The belly piece of a small drone holds speaker, tool socket and camera, and is a foot when the battery is out. Datum: the frame plate's underside; y forward from the rotors' middle, x right.

- Fixing: M3 screws from above at x = ±21.5, y = 50.5 and 86.
- Heads of the board screws under the plate: 5.7 mm across, 1.65 mm high, at x = ±15.25, y = 64.75 and 95.25.
- Floor: 42.65 mm down, with a 2 mm soft sole between. Landing load 41 N.
- Battery: reaches forward to y = 16.5.
- Plate opening for leads: x = ±15, from the body's bulkhead at y = 42 to y = 50.
- Speaker: 36 mm across, 14 deep, 3 mm rim; must not face the floor.
- Tool socket: 13.6 x 5.2 mm, 12 deep, with an 8 mm circuit behind; reached from the side, 2 mm proud.
- Camera: back of board at y = 109.5, centre 21 mm down, M2 screws 26 x 14 mm apart. A 14 mm wide card holder behind it loads from below.
- Splashes, -29 to +49 °C; 300 a year.

Speaker and tool socket both want a side, so they share one pod and look out left and right. The speaker takes 14 mm and the socket with its circuit 18 mm behind the skin. A pod 33 mm wide leaves 1 mm between them. It is 40.65 mm high, down to the sole, which just takes the speaker's 38.7 mm seat ring.

Two rails, 2.5 x 7 mm, run forward from the pod to a pair of camera posts. The posts stand 20 mm apart inside, so the card passes between them. Ears beside the pod and rails hold the M3 inserts, and the posts hold the M2 ones.

A closed pod with 1.2 mm walls would need cores in a mould. Sintered PA12 makes it in one piece, and the powder leaves through the 33 mm speaker opening. A slot in the roof passes the leads and is sealed afterwards. A 2 mm hole low in the back wall drains water.

The model, in CadQuery:

```python
"""Chin. The belly under the frame plate. Speaker and accessory socket look out of the pod's sides, clear of the floor.

Heights count from the deck, the top of the frame plate, which lies 4 mm above the brief's datum."""

import math
import cadquery as cq

BUTTON_HEADS = {3: (5.7, 1.65, 2), 2.5: (4.7, 1.4, 1.5)}  # ISO 7380: head diameter, height, key
INSERT_L = {2: 3, 2.5: 3.5, 3: 4, 4: 6}  # heat-set inserts; their hole is 1 over the thread
BOSS_D = 7.6  # round an M3 insert
PLAY, LEAD_IN = 0.3, 0.3  # on each side of what sits in a printed piece, and at the mouth of its seat
GLUE_GAP = 0.1
PLATE_T = 4
LEG_L = 45
DECK = LEG_L + BUTTON_HEADS[3][1]  # over the floor
WALL = 1.8
CHIN_X, CHIN_WALL, CHIN_RAIL_X, CHIN_RAIL_H = 16.5, 1.2, (9.4, 11.9), 7
CHIN_SCREWS = [(side * 21.5, y) for y in (50.5, 86) for side in (-1, 1)]
POD_Y, POD_CHAMFER, POD_DRAIN_D = (18, 61), 3, 2
POD_SLOT_Y, POD_SLOT = 46.5, (16, 5)  # sealed round the leads once their plugs are through
SPEAKER_PAD_T = 2
SPEAKER_Y = 40.5
SPEAKER_Z = -25.2
SPEAKER_D = 36
SPEAKER_RIM = 3
OUTLET_SIZE = (13.6, 12, 5.2)
OUTLET_SEAT_L = 6
CAMERA_POST = (6, 7.5)
CAMERA_Y = 109.5
CAMERA_Z = -25
CAMERA_SCREWS = (26, 14)
SIDES = (-1, 1)
X, Y, Z = cq.Vector(1, 0, 0), cq.Vector(0, 1, 0), cq.Vector(0, 0, 1)


def block(xs, ys, zs):
    """A box between two values on each axis."""
    return (
        cq.Workplane("XY")
        .box(abs(xs[1] - xs[0]), abs(ys[1] - ys[0]), abs(zs[1] - zs[0]))
        .translate((sum(xs) / 2, sum(ys) / 2, sum(zs) / 2))
    )


def peg(start, way, d, length):
    return cq.Solid.makeCylinder(d / 2, length, cq.Vector(start), way)


def lead_in(start, way, d, size=LEAD_IN):
    return cq.Solid.makeCone(d / 2 + size, d / 2, size, cq.Vector(start), way)


def insert_hole(start, way, thread, beyond=2):
    """The seat of a heat-set insert, and room for the screw's tip behind it."""
    return (
        cq.Workplane(obj=peg(start, way, thread + 1, INSERT_L[thread]))
        .union(lead_in(start, way, thread + 1))
        .union(peg(start, way, thread + 0.4, INSERT_L[thread] + beyond))
    )


def pod(inset=0):
    return (
        cq.Workplane("XY", origin=(0, POD_Y[0] + inset, sole + inset))
        .box(
            2 * (CHIN_X - inset),
            POD_Y[1] - POD_Y[0] - 2 * inset,
            top - sole - 2 * inset,
            centered=(True, False, False),
        )
        .edges("|Z and <Y")
        .chamfer(POD_CHAMFER - inset / 2)
    )


top, sole, posts_y = -PLATE_T, SPEAKER_PAD_T - DECK, (CAMERA_Y - CAMERA_POST[1], CAMERA_Y)
speaker = cq.Vector(-CHIN_X, SPEAKER_Y, SPEAKER_Z)
outlet = cq.Plane((CHIN_X, POD_SLOT_Y, SPEAKER_Z), (0, 1, 0), (-1, 0, 0))
wide, high = OUTLET_SIZE[0] / 2 + GLUE_GAP, OUTLET_SIZE[2] / 2 + GLUE_GAP

chin = (
    pod()
    .cut(pod(CHIN_WALL))
    .union(peg(speaker, X, SPEAKER_D + 2 * CHIN_WALL + PLAY, SPEAKER_RIM + CHIN_WALL))
    .cut(peg(speaker, X, SPEAKER_D - SPEAKER_RIM, SPEAKER_RIM + CHIN_WALL))
    .cut(peg(speaker, X, SPEAKER_D + 2 * GLUE_GAP, SPEAKER_RIM))
    .cut(lead_in(speaker, X, SPEAKER_D + 2 * GLUE_GAP))
    .cut(peg((0, POD_Y[0], sole + CHIN_WALL + POD_DRAIN_D / 2 - GLUE_GAP), Y, POD_DRAIN_D, CHIN_WALL))
    .cut(cq.Workplane("XY", origin=(0, POD_SLOT_Y, top)).slot2D(*POD_SLOT).extrude(-CHIN_WALL))
)

chin = (
    chin.union(cq.Workplane(outlet).rect(2 * (wide + CHIN_WALL), 2 * (high + CHIN_WALL)).extrude(OUTLET_SEAT_L))
    .cut(cq.Workplane(outlet).rect(2 * wide, 2 * high).extrude(OUTLET_SEAT_L))
    .cut(cq.Workplane(outlet).rect(2 * (wide + LEAD_IN), 2 * (high + LEAD_IN)).extrude(LEAD_IN, taper=45))
)

chin = chin.union(
    block((-CHIN_RAIL_X[1], CHIN_RAIL_X[1]), (POD_Y[1], CAMERA_Y), (top - CHIN_RAIL_H, top))
).cut(
    block((-CHIN_RAIL_X[0], CHIN_RAIL_X[0]), (POD_Y[1], CAMERA_Y - WALL), (top - CHIN_RAIL_H, top))
)

for x, y in CHIN_SCREWS:
    root = CHIN_X if y < POD_Y[1] else CHIN_RAIL_X[1]
    chin = (
        chin.union(block((math.copysign(root, x), x), (y - BOSS_D / 2, y + BOSS_D / 2), (top - INSERT_L[3], top)))
        .union(peg((x, y, top), -Z, BOSS_D, INSERT_L[3]))
        .cut(insert_hole((x, y, top), -Z, 3))
    )

for side in SIDES:
    x, foot = side * CAMERA_SCREWS[0] / 2, CAMERA_Z - (CAMERA_SCREWS[1] + CAMERA_POST[0]) / 2
    chin = chin.union(block((x - CAMERA_POST[0] / 2, x + CAMERA_POST[0] / 2), posts_y, (foot, top)))
    for up in SIDES:
        chin = chin.cut(insert_hole((x, CAMERA_Y, CAMERA_Z + up * CAMERA_SCREWS[1] / 2), -Y, 2))

result = chin
```
